We need the block that levels a wheelchair arm support and carries its swivel spindle. Datum: swivel axis at the block's top face, z up.

- It sits in a yoke pocket from x −29 to 22.3, front wall at y −30, open at the rear, floor at z −20. An opening in the floor (x −29 to −8, y −24 to 1) leaves room below, down to the mount's cross bar at z −25.
- It rocks ±5° on an 8 mm pin along x at y 16.5, z −9. An M8 screw through the left cheek locks it at y −12, z −14.
- The spindle is 17 mm, and 17.05 mm at the end that sits in the block. It stands upright and passes 24 N m. Cables run through it from below.
- An 8 mm stop pin hangs from the rotating base at 22 mm radius, its tip 3.5 mm below the top face, with a 0.8 mm chamfer. It must stop 90° either side of −x, with up to 2.1 kN.

It works outdoors in splashes. 200 a year.

The block must hold a spindle, a pivot and a clamp thread in a shallow pocket, so I mill it from 6061 and anodise it, with seats and threads masked.

It is 51 × 56 mm and 15 mm thick. Its front edge is 44.5 mm from the tilt pin and drops 3.9 mm at 5°, which still clears the pocket floor by about 1 mm. The M8 thread lies too low for that thickness, so a lug 6 mm deep hangs into the floor opening and leaves 3 mm under the thread. At 5° the lug comes down to z −24.1, 0.9 mm above the cross bar.

The tilt bore is 8.03 mm, free to turn. The spindle's bore is 17 mm, for a press fit over the full 15 mm.

The swivel stop is an arc groove, 8.4 mm wide and 4 mm deep, whose ends meet the pin. Above its chamfer 2.7 mm of the pin bears, so the pressure there is 2100/(8 × 2.7) = 97 MPa, well under 6061's yield. The tight spot is the 1 mm of metal between groove floor and tilt bore.

CAD program (build123d, mm):

```python
"""Tilt block. Its top face lies at z 146 here, so every z is 146 more than in the brief."""

import math
from build123d import *

SWIVEL_RANGE = 90
LEAD = 0.4  # lead-in chamfer of seats and shaft ends
PITCH = {3: 0.5, 4: 0.7, 5: 0.8, 6: 1, 8: 1.25}
YOKE_TOP = 146
TILT_AT, TILT_PIN = (16.5, 137), 8  # the levelling axis
BLOCK = (-29, 22, -28, 28)  # tilt block in plan
BLOCK_Z, LUG, LUG_Z = 131, (-29, -9, -20, -4), 125
CLAMP_AT = (-12, 132)
CLAMP_D = 8
STOP_R, STOP_PIN, STOP_GROOVE = 22, (8, 30), (8.4, 4)  # the swivel's stop pin and its groove
SPINDLE_D = 17
LOW = (Align.CENTER, Align.CENTER, Align.MAX)
CUT = Mode.SUBTRACT


def on(point, normal):
    """A place on a face: z points out of the metal."""
    return Location(Plane(point, z_dir=normal))


def hole(d, depth):
    Cylinder(d / 2, depth, align=LOW, mode=CUT)


def sink(d, top):
    Cone(d / 2, top / 2, (top - d) / 2, align=LOW, mode=CUT)


def seat(d, depth):
    """A reamed or bored hole with its lead-in."""
    hole(d, depth)
    sink(d, d + 2 * LEAD)


def tapped(m, depth, blind=True):
    hole(m, depth)
    if blind:
        hole(round(m - PITCH[m] + 0.01, 1), depth + 3 * PITCH[m])


def outline(corners, plane=Plane.XY):
    """A polygon whose corners (x, y, radius) are rounded."""
    with BuildSketch() as flat:
        with BuildLine():
            Polyline([c[:2] for c in corners], close=True)
        make_face()
        for x, y, *radius in corners:
            if radius and radius[0]:
                fillet(flat.vertices().sort_by_distance((x, y, 0))[0], radius[0])
    return plane * flat.sketch


def window(x0, x1, y0, y1, radius, z):
    return outline([(x0, y0, radius), (x1, y0, radius), (x1, y1, radius), (x0, y1, radius)], Plane.XY.offset(z))


width, depth = STOP_GROOVE
slack = math.degrees((width - STOP_PIN[0]) / 2 / STOP_R)
with BuildPart() as block:
    extrude(window(*BLOCK, 5, BLOCK_Z), YOKE_TOP - BLOCK_Z)
    extrude(window(*LUG, 2, LUG_Z), BLOCK_Z - LUG_Z)
    with BuildSketch(Plane.XY.offset(YOKE_TOP)):
        with BuildLine() as path:
            CenterArc((0, 0), STOP_R, 180 - SWIVEL_RANGE + slack, 2 * (SWIVEL_RANGE - slack))
        SlotArc(path.edge(), width)
    extrude(amount=-depth, mode=CUT)
    with Locations((0, 0, YOKE_TOP)):
        seat(SPINDLE_D, YOKE_TOP - BLOCK_Z)
    with Locations(on((BLOCK[0], *TILT_AT), (-1, 0, 0))):
        seat(TILT_PIN + 0.03, BLOCK[1] - BLOCK[0])
    with Locations(on((LUG[0], *CLAMP_AT), (-1, 0, 0))):
        tapped(CLAMP_D, 13)

result = block.part
```
